- Two a machine, 600 a year, ideally one piece for left and right.
- It joins a thin side plate to the gluing machine's bridge post, and stiffens that plate from the bench up to a control console.
- Datum, for the right side: x from the machine's middle, y from the base's front end, z from the bench.
- Post: outer face at x 260, y 400 to 480, with M5 threads at y 415 and 447, z 200 and 330.
- Side plate: inner face at x 276, rear edge at y 490, lower edge at z 20. At the top it turns inward; that flange's underside is at z 606.1, with a 1.9 mm inside radius. Opposite each of the post's M5 threads the plate has an 11 mm hole, which the screw and its key pass.
- On the left machine side only, a key passes through to a screw at y 437.5, z 404.
- Load on each: 50 N of console at y 310, and a hand's 50 N at y 145.

The gap between post and side plate is 16 mm. A channel fills it exactly: its web lies on the post and the edges of its two flanges meet the plate, where they can be welded. Together they make a closed box, which is what stiffens the thin plate. It is laser-cut and folded from 1.52 mm DC01, 118 mm wide.

The load turns about the four screws with 50 x 121 + 50 x 286 = 20,350 N·mm. Each screw is 67 mm from their middle, so it takes about 76 N, plus 25 N of direct load. On a 5 mm screw in 1.52 mm sheet that is about 13 MPa.

The channel runs from z 20 to 604, and so ends 2.1 mm under the flange, clear of its inside radius.

To serve both sides, it is turned half round. The screw holes suit either way, and the 8 mm key hole is cut twice, at y 437.5 and 424.5.

The part in CadQuery (millimetres):

```python
"""Cheek column. A channel that is welded to the cheek and screwed to the post."""

import cadquery as cq

SHEET = 1.52
STOUT = 1.9
BASE_W = 460
BELT_Z = -12.5
X_SEAT, BEAM_Z = 425, 404
POST_W = 30
CHEEK_X = 276
CHEEK_LOW = 20
CHEEK_REAR = 490
COLUMN_FRONT, COLUMN_SCREW_Y, COLUMN_SCREW_Z = 372, (415, 447), (200, 330)
CONSOLE_Z = (608, 790)

TENSION_Z = BELT_Z  # a tension screw pulls in line with its belt
X_TENSION_AT, X_TENSION_WAY = (X_SEAT - TENSION_Z, BEAM_Z), 8

web = BASE_W / 2 + POST_W
bend = 2 * SHEET  # outside radius
column = (
    cq.Workplane("XY", origin=(0, 0, CHEEK_LOW))
    .moveTo(CHEEK_X, CHEEK_REAR)
    .lineTo(web + bend, CHEEK_REAR)
    .tangentArcPoint((web, CHEEK_REAR - bend), relative=False)
    .lineTo(web, COLUMN_FRONT + bend)
    .tangentArcPoint((web + bend, COLUMN_FRONT), relative=False)
    .lineTo(CHEEK_X, COLUMN_FRONT)
    .lineTo(CHEEK_X, COLUMN_FRONT + SHEET)
    .lineTo(web + bend, COLUMN_FRONT + SHEET)
    .tangentArcPoint((web + SHEET, COLUMN_FRONT + bend), relative=False)
    .lineTo(web + SHEET, CHEEK_REAR - bend)
    .tangentArcPoint((web + bend, CHEEK_REAR - SHEET), relative=False)
    .lineTo(CHEEK_X, CHEEK_REAR - SHEET)
    .close()
    .extrude(CONSOLE_Z[0] - 2 * STOUT - 0.2 - CHEEK_LOW)
)

screw_holes = (
    cq.Workplane("YZ", origin=(web, 0, 0))
    .pushPoints([(y, z) for y in COLUMN_SCREW_Y for z in COLUMN_SCREW_Z])
    .circle(6 / 2)
    .extrude(SHEET)
)
tension_holes = (
    cq.Workplane("YZ", origin=(web, 0, 0))
    .pushPoints([X_TENSION_AT, (COLUMN_FRONT + CHEEK_REAR - X_TENSION_AT[0], X_TENSION_AT[1])])  # either way round
    .circle(X_TENSION_WAY / 2)
    .extrude(SHEET)
)

result = column.cut(screw_holes).cut(tension_holes)
```
